- Bottom of an open box in which an agarose gel is cast.
- Datum: centre of the surface on which the gel tray stands (z = 0).
- Tray: flat underside, 250 mm along x and 257 mm along y. Its ends are open and are closed by the box's walls.
- Walls: 4 mm thick, with inner faces wanted at x = ±125.3 and y = ±129.3 and lower edges at z = −1. The 0.3 mm gap at the tray's ends matters, as hot agarose must set in it and not run through.
- Tray lips overhang to y = ±143 at z = 21, and fingers come up from below to lift them.
- Load: 7 N of tray and gel.
- Agarose at 55 °C, water, detergent.
- 300 a year, used on a level bench.

The fit that counts is the inside of the box, so the base itself sets it. A raised pad of 250.6 × 258.6 mm stands 1 mm above the surrounding border, and the walls are cemented against its edges. The cutter's accuracy then fixes the gap at the tray, whatever the thickness of the wall sheet.

The base is routed from 4 mm cast acrylic, which is ample for 7 N on a bench and stands 55 °C. The border is left 3 mm thick.

Outside the walls 3 mm of border remains. This makes the base 264.6 × 272.6 mm, with 5 mm corner radii. Below the lips its edges lie at y = ±136.3, which is 6.7 mm inside the lips' own edges, so fingers can come up past it.

The part in OpenSCAD (millimetres):

```openscad
// Box base. Its raised floor sets the box's inside, whatever the walls' thickness.
// Here z = 0 is the underside; the brief's datum, on which the tray stands, is at z = 4.

$fn = 96;

THIN = 4;
GEL_L = 250;
SEAL_GAP = 0.3;  // room for the warm tray; agarose chills and seals here, and the box is tight
BOX_STEP = 1;
BOX_L = GEL_L + 2 * SEAL_GAP;
BOX_W = GEL_L + 2 * (SEAL_GAP + THIN);
BOX_RIM = 3;
BOX_R = 5;

module rectangle_rounded(l, w, r) {
    offset(r = r)
        square([l - 2 * r, w - 2 * r], center = true);
}

union() {
    linear_extrude(THIN - BOX_STEP)
        rectangle_rounded(BOX_L + 2 * (THIN + BOX_RIM), BOX_W + 2 * (THIN + BOX_RIM), BOX_R);
    linear_extrude(THIN)
        square([BOX_L, BOX_W], center = true);
}
```
